In an upright hammer mill the grinding chamber sits directly on the motor. The part between them also holds the bearing next to the hammers.

Heights are from the motor frame's top face.

1. Frame: Ø138, bore Ø130; four M6 tie rods at radius 75, at ±36° and ±144° from the control box.
2. Bearing 6205 (25 × 52 × 15), from -6 to 9, fixes the shaft endwise. A Ø74 cap below it has three M5 threads at radius 32.
3. Chamber: underside at 25, spigot Ø95 × 3, four M8 screws on Ø115, at 0°, 90°, 180° and 270°.
4. Hammers clear the chamber's liner by 2, and the rotor clears the stator by 0.4.
5. A Ø50 rubber disc on the shaft, at 15, flings off liquid that passes the shaft seal. It must not collect.
6. Cooling air rises outside Ø138.
7. Loads: 420 N turning with the shaft if one hammer folds; 10 kg of chamber and lid; 8 N·m when the lid is open.
8. 1,500 a year.

Three things must share one axis here: frame, bearing and chamber. A single A356 gravity die casting carries all three, and only the fits are turned. Spigot and bearing seat are cut in one chucking, because the rotor has just 0.4 mm around it.

The bearing enters from below, against a shoulder. Its seat is 14.8 deep for a 15 mm bearing, so the cap grips the ring before it meets the casting. Even 420 N presses the seat with only 420 / (52 × 14.8) = 0.5 MPa.

The chamber centres in a Ø95 ring and stands on that ring and four Ø16 posts. The posts give the M8 threads 16 mm of depth without a thick flange. The open lid adds about 8 / 0.115 = 70 N to a screw.

Ring and bearing boss leave a trough between them. Two 5 mm holes let flung liquid run out. To come out above the web outside the ring, which is at 6, they start at 6.5. A trough floor level with that web would keep about 0.8 ml, so the floor is 1 mm higher, at 7, and the holes cut 0.5 mm into it. Only four small ears, for the tie rods, reach into the air stream.

The part in build123d (millimetres):

```python
"""Upper shield. It holds the fixed bearing, and carries the chamber on a ring and four posts.

The part's z = 0 is the frame's top face, and +x points to the control box. Constants that end in _Z are heights above the bench.
"""

import math
from build123d import *

LEAD_IN, DRAFT, CAST_R = 0.5, 2, 2  # chamfer of spigots and seats; draft and corner radius of castings
PITCH = {2.5: 0.45, 3: 0.5, 4: 0.7, 5: 0.8, 6: 1, 8: 1.25, 12: 1.75}  # metric coarse
CLEARANCE = {3: 3.4, 4: 4.5, 5: 5.5, 6: 6.6, 8: 9, 16: 16.5}  # holes that a thread passes through
FOOT_H = 15
BASE_H = 47
STEP_H = 5
JACKET_H = 231.5
JACKET_Z = FOOT_H + BASE_H + STEP_H
JACKET_END_PLAY = 0.5  # under the chamber, which seats on the motor alone
RIB_ANGLE = 36
RIBS = (RIB_ANGLE, -RIB_ANGLE, RIB_ANGLE - 180, 180 - RIB_ANGLE)  # the tie rods lie on these
CORE_D = 130
PEDESTAL_H = 45
WEB_T = 6
SPIGOT_D, SPIGOT_H, SPIGOT_T = CORE_D - 0.04, 4, 4
FRAME_Z = JACKET_Z + PEDESTAL_H
FRAME_H = 162
FRAME_D = 138
SHIELD_Z = FRAME_Z + FRAME_H
TIE_AT = 75
TIE_EAR_L = 17
TIE_EAR_W = 16
FLANGE_THREAD = 16
FLANGE_SPIGOT_D, FLANGE_SCREW_AT, FLANGE_SCREWS = 95, 57.5, 4  # spigot and hole circle of IEC 90 B14
FLANGE_RING_T, FLANGE_POST_D = 5, 16
DRAIN_D, DRAIN_DEEP, DRAIN_ANGLES = 5, 12, (112, -112)  # what the slinger throws off runs out here
TOP_BEARING = (25, 33.6, 52, 15)
TOP_BEARING_Z = 268
TOP_CLIP_Z = TOP_BEARING_Z + TOP_BEARING[3]
CAP_D = 74
CAP_EYE_D = 44
CAP_SCREWS = 3
CAP_SCREW_AT = 32
CAP_SCREW_Z = 286
TOP_SEAT_Z = TOP_BEARING_Z + 0.2
BOWL_Z = JACKET_Z + JACKET_H + JACKET_END_PLAY
OUTWARD = (Align.MIN, Align.CENTER)
FLIP = Rot(180, 0, 0)


def polar(radius, az):
    return radius * math.cos(math.radians(az)), radius * math.sin(math.radians(az))


def level(z, az=0, radius=0):
    """Upright at a height, with x along a bearing."""
    return Rot(0, 0, az) * Pos(radius, 0, z)


def radial(z, az=0, radius=0):
    """On a wall: z points out along the bearing, y up."""
    return level(z, az, radius) * Plane.YZ.location


def outline(*corners):
    """A polygon; a corner's third number rounds it."""
    with BuildSketch() as sketch:
        with BuildLine():
            Polyline(*[c[:2] for c in corners], close=True)
        make_face()
        for c in corners:
            if len(c) > 2:
                fillet(sketch.vertices().sort_by_distance((*c[:2], 0))[0], c[2])
    face = sketch.face()
    return face if face.normal_at().Z > 0 else -face


def half_section(*corners):
    """Radii and heights of a round piece."""
    return Plane.XZ * outline(*corners)


def rims(builder, d):
    """The circular edges of one diameter, from the lowest up."""
    return builder.edges().filter_by(GeomType.CIRCLE).filter_by(lambda e: abs(2 * e.radius - d) < 0.01).sort_by(Axis.Z)


def tapped_hole(size, depth):
    """A blind thread; the tap drill runs two pitches further."""
    Hole(size / 2, depth)
    Hole(round(size - PITCH[size], 1) / 2, depth + 2 * PITCH[size])


DRAINS = [radial(WEB_T + DRAIN_D / 2 + 0.5, az, FLANGE_SPIGOT_D / 2 + FLANGE_RING_T + CAST_R) for az in DRAIN_ANGLES]
drilled = True

spigot, recess, boss, post = SPIGOT_D / 2, FLANGE_SPIGOT_D / 2, CAP_D / 2, FLANGE_POST_D / 2
mouth, shoulder, boss_top, top = [z - SHIELD_Z for z in (TOP_SEAT_Z, TOP_CLIP_Z, CAP_SCREW_Z, BOWL_Z)]
ring = recess + FLANGE_RING_T
trough = WEB_T + 1  # its floor: the drains cut 0.5 into it, so that no liquid is held back
body = half_section(
    (0, mouth), (boss, mouth), (boss + 0.5, 1, CAST_R),  # bearing boss
    (spigot - SPIGOT_T, 1, CAST_R), (spigot - SPIGOT_T + 0.5, -SPIGOT_H), (spigot, -SPIGOT_H), (spigot, 0),  # spigot
    (FRAME_D / 2, 0), (FRAME_D / 2 - 0.5, WEB_T), (ring + 1, WEB_T, CAST_R),  # web
    (ring, top), (recess, top), (recess, top - SPIGOT_H), (recess - 1, top - SPIGOT_H), (recess - 1.6, trough, CAST_R),  # the chamber's ring
    (boss + 0.5, trough, CAST_R), (boss, boss_top), (0, boss_top))
post_section = half_section((0, WEB_T - 1), (post + 3, WEB_T - 1), (post + 3, WEB_T), (post + 1, WEB_T, 1.5), (post, top), (0, top))
with BuildPart() as shield:
    revolve(body, Axis.Z)
    with Locations(level(mouth) * FLIP):
        CounterBoreHole(CAP_EYE_D / 2, TOP_BEARING[2] / 2, shoulder - mouth)
    chamfer([rims(shield, d)[0] for d in (SPIGOT_D, TOP_BEARING[2])], LEAD_IN)
    with BuildSketch():
        with Locations(*[level(0, a, CORE_D / 2 + LEAD_IN) for a in RIBS]):
            RectangleRounded(TIE_EAR_L, TIE_EAR_W, 3, align=OUTWARD)
    extrude(amount=WEB_T, taper=DRAFT)
    for place in PolarLocations(FLANGE_SCREW_AT, FLANGE_SCREWS):
        revolve(place * post_section, Axis(place))
    if drilled:
        with Locations((0, 0, top)), PolarLocations(FLANGE_SCREW_AT, FLANGE_SCREWS):
            tapped_hole(8, FLANGE_THREAD)
        with Locations(*[polar(TIE_AT, a) for a in RIBS]):
            Hole(CLEARANCE[6] / 2)
        with PolarLocations(CAP_SCREW_AT, CAP_SCREWS):
            Hole(CLEARANCE[5] / 2)
        with Locations(*DRAINS):
            Hole(DRAIN_D / 2, DRAIN_DEEP)

result = shield.part
```
